We need the floor for one half of a carrier's load deck. Measure lengthwise from the deck's rear edge and sideways from its centre line. The half runs to 2,300 mm and out to 900. The other half meets it on the centre line.

Beneath are 50 mm wide cross tubes centred at 25, 400, 775, 1,150, 1,525, 1,900 and 2,275, and a side tube centred at 875. M6 threaded inserts wait at 875 out (25, 400, 1,150, 1,900, 2,275 along) and at 60 out (25, 1,150, 2,275 along). A removable hatch, flush with the floor, fills 1,513 to 1,912 along and reaches 380 out from the centre line. Its corners have a 5 mm radius.

The whole deck carries 2,000 kg on pallets or runners that span the tubes. Someone may also put 1 kN on a 100 mm square foot anywhere, including beside the hatch. It is outdoors all year. Yearly need: 60.

One flat sheet, laser-cut from 4 mm S235 and painted, covers the half. The laser cuts outline, hatch notch and holes in one go, so a customer's change costs only a new file.

The free edge beside the hatch sets the thickness. The tubes leave 325 mm clear, so a 1 kN foot gives 1 × (325/4 − 100/8) = 69 N m. If a strip 160 mm wide carries it, 4 mm steel sees about 160 MPa against 235.

The notch leaves 1 mm round the hatch. Its front and rear edges fall on cross tubes, where the plate still overlaps by 12 mm and the hatch has the rest. Its inner corners have a 6 mm radius. The long edge stops 0.5 mm short of the centre line, so the halves don't bind.

Eight 7.5 mm holes give the M6 screws 1.5 mm of play, to take up welding errors in the frame.

CAD program (build123d, mm):

```python
"""Far deck plate.

In the result x runs forward from the plate's middle, 1,150 mm ahead of the deck's rear edge; y runs out from the centre line, and z up from the underside.
The tubes' x values, such as JOIST_XS, count from 1,500 mm ahead of that edge; DECK_MID_X shifts them.
"""

from build123d import *

DECK_TUBE = (50, 50, 3)
DECK_L = 3000
DECK_W = 1800
DECK_T = 4
END_X, SIDE_Y = (DECK_L - DECK_TUBE[0]) / 2, (DECK_W - DECK_TUBE[0]) / 2
JOIST_PITCH = 375
JOIST_XS = [-END_X + JOIST_PITCH * k for k in range(1, 7)]
BAY_X = JOIST_XS[-1] + DECK_TUBE[0] / 2  # the load deck ends here
SEAM_Y = 60
DECK_SCREW = 6
SEAM_JOIST_XS, HATCH_JOIST_XS = JOIST_XS[2::3], JOIST_XS[3:5]
HATCH_W = 380
HATCH_LAP = 12
EDGE_SCREW_XS, SEAM_SCREW_XS = [-END_X, *JOIST_XS[::2], JOIST_XS[-1]], [-END_X, *SEAM_JOIST_XS]
CUT = Mode.SUBTRACT


def outline(corners, radius=0):
    """A sketch through the corners, all rounded alike."""
    with BuildSketch() as sketch:
        with BuildLine():
            Polyline(*corners, close=True)
        make_face()
        if radius:
            fillet(sketch.vertices(), radius)
    return sketch.sketch


def plate(shape, thickness, holes=()):
    """A flat blank on z = 0 with round holes (x, y, d)."""
    with BuildPart() as flat:
        with BuildSketch():
            add(shape)
            for x, y, d in holes:
                with Locations((x, y)):
                    Circle(d / 2, mode=CUT)
        extrude(amount=thickness)
    return flat.part


def panel(xs, ys, radius=2):
    return outline([(xs[0], ys[0]), (xs[1], ys[0]), (xs[1], ys[1]), (xs[0], ys[1])], radius)


def span(size):
    return -size / 2, size / 2


def middle(limits):
    return (limits[0] + limits[1]) / 2


DECK_MID_X = middle((-DECK_L / 2, BAY_X))
DECK_SCREWS = [(x - DECK_MID_X, SIDE_Y) for x in EDGE_SCREW_XS] + [(x - DECK_MID_X, SEAM_Y) for x in SEAM_SCREW_XS]
HATCH_X = (HATCH_JOIST_XS[0] - HATCH_LAP, HATCH_JOIST_XS[1] + HATCH_LAP)


def deck_half():
    """One half of the load deck; the two meet on the centre line."""
    return panel(span(BAY_X + DECK_L / 2), (0.5, DECK_W / 2))


notch = panel((HATCH_X[0] - 1 - DECK_MID_X, HATCH_X[1] + 1 - DECK_MID_X), span(2 * HATCH_W + 2), 6)

result = plate(deck_half() - notch, DECK_T, [(x, y, DECK_SCREW + 1.5) for x, y in DECK_SCREWS])
```
